- Turns a camera fork about its roll axis and keeps the fork's shaft from sliding out.
- Datum: rear face of the shaft's ball bearing (20 x 32 x 7); z rearward along the axis.
- Shaft 19.99 mm, with a key 3 x 3 x 8 centred at z 5 and standing 1 mm out. A circlip's face is at z 10.
- Pinion: module 0.5, 24 teeth, 21 mm from the axis, z 5 to 10.
- A Hall switch stands 16.3 mm from the axis at z 2.8 and needs a 3 x 2 mm magnet once a turn.
- Torque 1 N m, 1.5 N m peak, both ways, at 45 degrees a second.
- Dry gas, light grease.
- 200 a year.

The centre distance fixes the teeth: 2 x 21 / 0.5 − 24 = 60. Brass C360 turns and hobs cleanly and runs well with little grease.

At the peak the tooth force is 1.5 / 0.015 = 100 N. On a 5 mm face with a form factor of 0.42 that bends the tooth with 100 / (5 x 0.5 x 0.42) = 95 MPa, which brass bears.

The gear also serves as the spacer between bearing and circlip. It is 9.9 mm long in a 10 mm gap, so the shaft has 0.1 mm of play and no separate sleeve is needed. A 0.3 mm nose, 24.2 mm across, faces the bearing, so the hub stays off its outer ring.

The hub is 27 mm across, smaller than the teeth, so the hob runs out over it. It leaves 2.4 mm of metal over the keyway. The magnet's hole is drilled into the hub, a quarter turn from the keyway, where the wall is whole.

The part in CadQuery (millimetres):

```python
"""Roll gear. Z 0 is its toothed face, on the circlip (the brief's z 10), and Z runs forward to the bearing."""

from math import acos, cos, degrees, pi, radians, sin, tan
import cadquery as cq

DRILL_POINT = 140
LEAD_IN = 0.4
MAGNET_D = 3
MAGNET_L = 2
ROLL_BOSS_L = 16
ROLL_SHAFT_D = 20
ROLL_KEY_W = 3
ROLL_KEY_OUT = 1
ROLL_GEAR_Z = -26
FINE_M = 0.5
ROLL_TEETH = 60
ROLL_HOME = (17.8, -18.8)


def polar(r, angle):
    return (r * cos(radians(angle)), r * sin(radians(angle)))


def point_height(d):
    return d / 2 / tan(radians(DRILL_POINT / 2))


def involute(module, teeth, backlash):
    """Radius and half angle (degrees) of a 20 degree tooth, from root to tip."""
    pitch, pressure = module * teeth / 2, radians(20)
    base, root, tip = pitch * cos(pressure), pitch - 1.25 * module, pitch + module
    roll = lambda r: tan(acos(base / r)) - acos(base / r)
    radii = [root, (root + tip) / 2, tip]
    return [(r, degrees(pi / 2 / teeth - backlash / 2 / pitch + roll(pitch) - roll(r))) for r in radii]


BACKLASH = 0.05


def spur_outline(teeth):
    flank, step = involute(FINE_M, teeth, BACKLASH), 360 / teeth
    (root, root_angle), (middle, middle_angle), (tip, tip_angle) = flank
    sketch = cq.Workplane("XY").moveTo(*polar(root, -root_angle))
    for k in range(teeth):
        a = k * step
        sketch = (
            sketch
            .threePointArc(polar(middle, a - middle_angle), polar(tip, a - tip_angle))
            .threePointArc(polar(tip, a), polar(tip, a + tip_angle))
            .threePointArc(polar(middle, a + middle_angle), polar(root, a + root_angle))
            .threePointArc(polar(root, a + step / 2), polar(root, a + step - root_angle))
        )
    return sketch.close()


ROLL_GEAR_W, ROLL_GEAR_L, ROLL_HUB_R = 5, -ROLL_GEAR_Z - ROLL_BOSS_L - 0.1, 13.5
ROLL_KEYWAY = ROLL_SHAFT_D / 2 + ROLL_KEY_OUT + 0.1
ROLL_MAGNET = (0, -ROLL_HUB_R, ROLL_HOME[1] - ROLL_GEAR_Z)

bore, nose = ROLL_SHAFT_D / 2 + 0.015, 12.1

# Toothed rim, hub and nose, then the bore with its lead-in
gear = (
    spur_outline(ROLL_TEETH)
    .extrude(ROLL_GEAR_W)
    .faces(">Z").workplane()
    .circle(ROLL_HUB_R).extrude(ROLL_GEAR_L - 0.3 - ROLL_GEAR_W)
    .faces(">Z").workplane()
    .circle(nose).extrude(0.3)
    .faces(">Z").workplane()
    .hole(2 * bore)
    .faces(">Z").edges(cq.selectors.RadiusNthSelector(0)).chamfer(LEAD_IN)
)

keyway = cq.Workplane("XY").box(ROLL_KEYWAY, ROLL_KEY_W, ROLL_GEAR_L, centered=(False, True, False))

# Drilled magnet pocket, inward from the hub's side
magnet_r = (MAGNET_D + 0.1) / 2
magnet_hole = (
    cq.Workplane("YZ", origin=ROLL_MAGNET)
    .polyline([(-2, 0), (-2, magnet_r), (MAGNET_L, magnet_r), (MAGNET_L + point_height(2 * magnet_r), 0)])
    .close()
    .revolve(360, (0, 0), (1, 0))
)

result = gear.cut(keyway).cut(magnet_hole)
```
